- Tightens and lifts a wire clamp plate in a current transformer's terminal.
- Heights run from the terminal strip's top. The strip has an M4 thread, 3 mm deep.
- Plate: 1.2 mm thick, forked 3.4 mm wide, slid on from the side. It must rise with the screw and tilt on it over a wire.
- Plate travel: 0.16 mm when shut, 4.2 mm as delivered; it meets the roof at 6.3 mm.
- Roof: 12.1 mm up, with a 5 mm wide slot for a 0.8 x 4 mm blade. The screw must never come out.
- The winding lies 10.7 mm below the strip's top.
- Torque 1.2 N·m, a pull of about 1,500 N.
- Indoor use; 200,000 a year.

A neck 3.1 mm thick and 1.65 mm long carries the fork. It leaves the plate 0.45 mm of slack, and the 45° cone under the head lets it tilt.

The neck is the weakest section. At 1.2 N·m it sees 200 MPa in tension and 205 MPa in torsion, about 410 MPa combined, before any bending from the tilted plate. Plain 4.8 steel would yield, so the screw is boron steel hardened to class 10.9 and zinc plated.

The 7 mm head cannot pass the roof's 5 mm slot. The full thread ends 7.9 mm below the head, so it runs out of the strip with the plate at 6.25 mm, just before the plate meets the roof; a 2 mm plain pilot stays in the hole and guides it back. Fully shut, the tip is about 9 mm below the strip's top, clear of the winding.

Heading forms head and slot; rolling forms thread and neck.

The model, in FreeCAD:

```python
"""Terminal screw. An M4 screw with a plain pilot, a rolled neck for the plate's fork, and a cone under its head on which the plate tilts.
The head is up; z = 0 is where the neck meets the cone, 5.85 mm above the terminal strip's top as delivered."""

import math

import FreeCAD as App
import Part
from FreeCAD import Vector

LEAD_IN = 0.5
SCREW_D = 4
NECK_D = 3.1
NECK_L = 1.65
RUN_OUT = 0.3
HEAD_D, HEAD_H, HEAD_CONE, HEAD_SLOT = 7, 3.5, 1.95, (4.3, 0.9, 1.5)  # closed slot for a 0.8 x 4 blade, which passes the roof
THREAD_END, PILOT_L = 8.2, 2  # the thread runs out before the plate meets the roof; the pilot stays in the hole

outline = Part.makePolygon([Vector(x, 0, z) for x, z in (
    (HEAD_D / 2 - LEAD_IN, HEAD_H), (0, HEAD_H), (0, -THREAD_END - PILOT_L),
    (NECK_D / 2, -THREAD_END - PILOT_L), (NECK_D / 2, -THREAD_END),
    (SCREW_D / 2, RUN_OUT - THREAD_END), (SCREW_D / 2, -NECK_L - RUN_OUT), (SCREW_D / 2 - RUN_OUT, -NECK_L),
    (NECK_D / 2, -NECK_L), (NECK_D / 2, 0), (HEAD_D / 2, HEAD_CONE), (HEAD_D / 2, HEAD_H - LEAD_IN))])
inset = LEAD_IN * (1 - math.sqrt(0.5))
rounding = Part.Arc(Vector(HEAD_D / 2, 0, HEAD_H - LEAD_IN),
                    Vector(HEAD_D / 2 - inset, 0, HEAD_H - inset),
                    Vector(HEAD_D / 2 - LEAD_IN, 0, HEAD_H)).toShape()
section = Part.Face(Part.Wire(outline.Edges + [rounding]))
screw = section.revolve(Vector(0, 0, 0), Vector(0, 0, 1), 360)

slot_l, slot_w, slot_h = HEAD_SLOT
slot = Part.makeBox(slot_l, slot_w, slot_h, Vector(-slot_l / 2, -slot_w / 2, HEAD_H - slot_h))
screw = screw.cut(slot)

result = screw
Part.show(result)
```
